On a truck's controller panel the switched 24 V supply leaves a contactor and feeds two motor controllers. Join the three terminals.

- All are round seats, 18 mm across, with an M8 thread, at one height and on one line. From the traction controller's terminal as zero, the contactor is at +130 mm and the pump controller at -165 mm.
- The main fuse is 200 A. A lift draws about 190 A for up to 20 s; allow for 80 A without a break.
- The contactor's other terminal, which can be live while the contactor is open, is at +170 mm. A link with its end at +158 mm is bolted to it.
- The negative conductor runs parallel; its nearer edge is 29 mm from our line.
- M8 bolts hold everything down. A small fuse's foot goes on top at the contactor.

The panel is closed, indoors and reaches perhaps 60 °C. One per truck, 200 a year.

With three seats in line at one height, a flat bar replaces two heavy cables and four crimped lugs. I cut it from 4 mm copper by laser; there is nothing to bend.

The bar is 22 mm wide, so its section is 88 mm². At the fuse's 200 A that is 2.3 A/mm², and 0.9 at the steady 80 A. Beside a bolt hole 52 mm² remain, or 3.8 A/mm² over a few millimetres. Between the outer holes the resistance is 0.0175 x 295 / 88 = 0.06 milliohm, so 200 A loses about 12 mV and 2.3 W.

The width also covers the 18 mm seats fully. It leaves 18 mm to the negative conductor.

The ends reach only 12 mm past the outer holes. That keeps 16 mm to the live link beyond the contactor, which matters because a bridge there would defeat the contactor. Holes of 9 mm give the M8 bolts 0.5 mm all round for the units' tolerances. The corners are rounded at 4 mm.

The part in CadQuery (millimetres):

```python
"""Plus busbar."""

import cadquery as cq

BAR_T = 4
PUMP_AT = (-165, 755)
CONTACTOR_AT = (150, 780)
SWITCH_STUDS = {"out": (-20, 25), "in": (20, 25)}


def busbar(*stations):
    start, end = min(stations) - 12, max(stations) + 12
    return (
        cq.Workplane("XY")
        .center((start + end) / 2, 0)
        .rect(end - start, 22)
        .extrude(BAR_T)
        .edges("|Z")
        .fillet(4)
        .faces(">Z")
        .workplane(origin=(0, 0, BAR_T))
        .pushPoints([(x, 0) for x in stations])
        .hole(9)
    )


result = busbar(PUMP_AT[0], 0, CONTACTOR_AT[0] + SWITCH_STUDS["out"][0])
```
